- Job: carries the two crank gears of a walking toy and takes the drive from the left gear across to the right one, keeping their crank pins in step.
- Datum: the middle of the body, measured along the axle.
- Bearings: plain round holes, 4.9 mm, in two ABS bricks that lie from 16.1 to 23.9 mm on each side.
- Gears: hubs from 24.1 to 31.9 mm on each side. Their cross-shaped bores are 4.82 mm across with 1.9 mm slots; short ribs in the slots stand 1.82 mm apart.
- Legs sweep past at 32.1 mm on each side.
- Load: up to 120 N mm when a child holds the legs, 20 N mm walking, at 60 rpm.
- A child pushes it in from one side, by hand and without tools.
- Dry, indoors. 20,000 a year.

The torque has to pass through a bore that a child can push on, so the section is a cross: 4.78 mm over the arms, each arm 1.84 mm thick. In the bearings that leaves 0.12 mm of play. In the gears the ribs nip the arms by 0.02 mm, enough to stay put.

If the right leg is held, all 120 N mm crosses the axle. The cross has a torsion constant of about 7.72 × 1.84³/3 = 16 mm⁴, so the shear stress is 120 × 1.84/16 = 14 MPa, which acetal bears. Over the 56 mm between gears it twists about 24° at that load, but only 4° at 20 N mm, so the legs stay nearly in step.

Acetal also runs dry in ABS. The axle is injection moulded, parted lengthwise. At 63.8 mm it ends flush with the gears, 0.2 mm short of the legs. Both ends have a 0.5 mm chamfer to find the bores.

The model, in FreeCAD:

```python
"""Crank axle."""

import FreeCAD as App
import Part
from FreeCAD import Vector

PITCH = 8
GAP = 0.1  # each side, inside the grid
AXLE_D, AXLE_ARM = 4.78, 1.84


def span(n):
    return n * PITCH - 2 * GAP


def turned(*points):
    """A solid of revolution about z from (radius, z) corners."""
    corners = [Vector(x, 0, z) for x, z in points]
    profile = Part.Face(Part.makePolygon(corners + corners[:1]))
    return profile.revolve(Vector(0, 0, 0), Vector(0, 0, 1), 360)


def cross(d, arm, length):
    along_x = Part.makeBox(d, arm, length, Vector(-d / 2, -arm / 2, -length / 2))
    along_y = Part.makeBox(arm, d, length, Vector(-arm / 2, -d / 2, -length / 2))
    return along_x.fuse(along_y).removeSplitter()


n = 8

end, r = span(n) / 2, AXLE_D / 2
envelope = turned((0, -end), (r - 0.5, -end), (r, 0.5 - end), (r, end - 0.5), (r - 0.5, end), (0, end))
# the seam lies between two arms
envelope = envelope.rotated(Vector(0, 0, 0), Vector(0, 0, 1), 45)

result = cross(AXLE_D + 1, AXLE_ARM, 2 * end + 2).common(envelope)
Part.show(result)
```
